A benchtop robot's housing is open at the front, between two posts, a base plate and a bed. This piece closes it and is the face that the operator sees and wipes.

Datum: middle of the opening, in the plane of the posts' front faces.
- The opening is 400 mm wide and 200 mm high.
- The posts' inner sides have slots, centred 15 mm behind the datum plane. M5 slot nuts sit in them at heights +70 and −70 mm.
- The screws go in from inside the housing, before the electronics are fitted.
- A plate with the electronics begins 27 mm behind the plane. Screws stand up to 4 mm out of its front, none within 20 mm of the posts. Nothing may reach plate or screws.
- A sensor's lead, 2.5 mm thick, goes up between that plate and this piece into a 9 mm hole in the bed. The hole's middle is 8.5 mm behind the plane and 83 mm right of the datum, seen from the front.
- Nothing may show on the front.
- It bears no load but knocks and wiping, indoors.

Yearly need: 200.

With no fastener allowed on the face, the screws must go sideways into the posts. A folded tray does that in one piece. I cut it by laser from 1.21 mm stainless 304, fold it and brush it, so it needs no paint.

The two end flanges are 24 mm deep. They cover the slot line at 15 mm and stop 3 mm short of the electronics plate behind. Each has two 6 mm holes for M5 screws. That is 0.5 mm more than the usual clearance, to take up the error of the folds.

The upper and lower edges are almost 400 mm long and would flex in sheet this thin, so each gets a 7 mm lip. The panel is 199 mm high and drops into the 200 mm opening with 1 mm to spare.

In width it needs play too: at the opening's full 400 mm, folds that come out a little over would keep it from going in. So it is 399.4 mm wide, held to ±0.4 mm, and the widest still has 0.2 mm to spare. The screws then draw the flanges out to the posts.

A plain upper lip would cover 3 mm of the hole for the sensor's lead and clear the lead itself by only 0.25 mm, so the lead could rub on the cut edge. The lip therefore has a notch there, 15 mm wide and 3.5 mm deep from its free edge. It leaves the whole hole open and clears the lead by 3.75 mm. It is cut after folding: its root lies only 1 mm from the bend, and a notch already in the blank would let the front edge bulge there.

The model, in FreeCAD:

```python
"""Front panel, drawn lying on its face.

The origin is the brief's datum; x runs to the left as seen from the front, y up and z to the rear.
"""

import math
import FreeCAD as App
import Part
from FreeCAD import Vector

UP = Vector(0, 0, 1)
BOTH = (-1, 1)

CLEARANCE = {3: 3.4, 4: 4.5, 5: 5.5, 8: 9}
SHEET, BEND = 1.21, 1.3  # 18 gauge and its inside radius
SEAM = 0.2  # gap at a folded corner
HOUSING_L = 460
CELL = 30
UPRIGHT_H = 200
INNER_L = HOUSING_L - 2 * CELL
SLOT_X = [CELL * (k + 0.5) for k in range(4)]
PANEL_H, PANEL_FLANGE, PANEL_LIP = UPRIGHT_H - 1, 24, 7
PANEL_W = INNER_L - 0.6  # held to 0.4 either way, so that it always goes in
NOTCH_X, NOTCH_W, NOTCH_DEEP = -83, 15, 3.5  # in the upper lip, for the sensor's lead


def block(x, y, z):
    """A box; each side is a span (from, to)."""
    return Part.makeBox(x[1] - x[0], y[1] - y[0], z[1] - z[0], Vector(x[0], y[0], z[0]))


def folded(outside, wall, y):
    """The section, at y, of a strip that runs out along x and turns square up at outside."""
    edge = BEND + SHEET
    flat = outside - edge
    inside = outside - SHEET
    s = math.sqrt(0.5)

    def line(a, b):
        return Part.makeLine(Vector(a[0], y, a[1]), Vector(b[0], y, b[1]))

    def bend(a, r, b):
        middle = Vector(flat + r * s, y, edge - r * s)
        return Part.Arc(Vector(a[0], y, a[1]), middle, Vector(b[0], y, b[1])).toShape()

    return Part.Face(Part.Wire([
        line((flat - 1, 0), (flat, 0)),
        bend((flat, 0), edge, (outside, edge)),
        line((outside, edge), (outside, wall)),
        line((outside, wall), (inside, wall)),
        line((inside, wall), (inside, edge)),
        bend((inside, edge), BEND, (flat, SHEET)),
        line((flat, SHEET), (flat - 1, SHEET)),
        line((flat - 1, SHEET), (flat - 1, 0)),
    ]))


def tray(length, width, walls):
    """Sheet with its outside on z = 0, and walls of the given heights folded up at +x, +y, -x and -y. Those at y lap the others."""
    edge = BEND + SHEET
    outside = [length / 2, width / 2] * 2
    flat = [half - edge for half in outside]
    sheet = block((-flat[2], flat[0]), (-flat[3], flat[1]), (0, SHEET))
    pieces = []
    for k, wall in enumerate(walls):
        side = flat[(k + 1) % 4]
        strip = folded(outside[k], wall, -side).extrude(Vector(0, 2 * side, 0))
        lap = edge - SEAM if k % 2 else BEND - SEAM
        flap = block((outside[k] - SHEET, outside[k]), (-side - lap, side + lap), (edge + SEAM, wall))
        pieces += [piece.rotated(Vector(0, 0, 0), UP, 90 * k) for piece in (strip, flap)]
    return sheet.multiFuse(pieces).removeSplitter()


panel = tray(PANEL_W, PANEL_H, (PANEL_FLANGE, PANEL_LIP, PANEL_FLANGE, PANEL_LIP))

# each screw hole runs through both flanges
for side in BOTH:
    panel = panel.cut(Part.makeCylinder((CLEARANCE[5] + 0.5) / 2, PANEL_W + 2,
                                        Vector(-PANEL_W / 2 - 1, side * 70, SLOT_X[0]), Vector(1, 0, 0)))

notch = block((NOTCH_X - NOTCH_W / 2, NOTCH_X + NOTCH_W / 2),
              (PANEL_H / 2 - BEND - SHEET, PANEL_H / 2 + 1),
              (PANEL_LIP - NOTCH_DEEP, PANEL_LIP + 1))
panel = panel.cut(notch)  # cut after folding

result = panel
Part.show(result)
```
